At the rear of a gluing machine's frame, four short members bridge the 209 mm between a 40 mm square post and the rear leg, two on each side at two heights. The upper pair carries the ends of a removable 40 mm beam, each held by one M6 screw from above, 113 mm from the post's face. The lower pair takes the ends of a long rail on its inner side, centred 117 mm from the same face. Allow 500 N on any of them. One design should serve all four places, 160 a year, and the screw must hold again after the beam has been taken off for service.

A 500 N load near mid-span gives only 26 N m, or about 6 MPa in a 40 x 40 x 3 tube. The section is chosen to meet post and leg flush, not for strength. It is S235, sawn to 209 mm and welded at both ends.

The M6 screw is the one real question. A thread cut in a 3 mm wall has three turns and would soon strip in service. The top wall has a 9 mm hole instead, for a blind rivet nut that is set after coating.

The hole lies 113 mm from the post's end, 8.5 mm off the middle, so the rail has a right way round and is drilled in a jig. The lower pair has the same hole and does not use it, which keeps a single part number.

The model, in build123d:

```python
"""Short rail. The origin is the middle of the rail; y runs from the post to the rear leg, z up."""

from build123d import *

UP = (0, 0, 1)
CUT = Mode.SUBTRACT


def about(size, middle=0):
    return middle - size / 2, middle + size / 2


RIVET_HOLE = {4: 6, 5: 7, 6: 9}
DEPTH = 1370
HOOD_DEPTH = 160
HOOD_T = 2
REAR_Y = DEPTH / 2
LIP_Y = REAR_Y - HOOD_DEPTH
TUBE = 40
TUBE_WALL = 3
HALF = TUBE / 2
POST_Y = 414
REAR_LEG_Y = 663
HOOD_BEAM_Y = LIP_Y + HOOD_T + HALF
SHORT_Y = (POST_Y + REAR_LEG_Y) / 2


def on_face(spots, out):
    """Places at these spots, their z pointing out of the face."""
    return [Plane(origin=spot, z_dir=out).location for spot in spots]


def drill(spots, out, d, depth):
    if spots:
        with Locations(*on_face(spots, out)):
            Cylinder(d / 2, depth, align=(Align.CENTER, Align.CENTER, Align.MAX), mode=CUT)


def tube(plane, ends, w=TUBE, h=TUBE, wall=TUBE_WALL):
    """Hollow section to EN 10219, along the plane's normal."""
    with BuildSketch(plane.offset(ends[0])) as outline:
        RectangleRounded(w, h, 2 * wall)
        RectangleRounded(w - 2 * wall, h - 2 * wall, wall, mode=CUT)
    extrude(outline.sketch, ends[1] - ends[0])


with BuildPart() as rail:
    tube(Plane.ZX, about(REAR_LEG_Y - POST_Y - TUBE))
    drill([(0, HOOD_BEAM_Y - SHORT_Y, HALF)], UP, RIVET_HOLE[6], TUBE_WALL)

result = rail.part
```
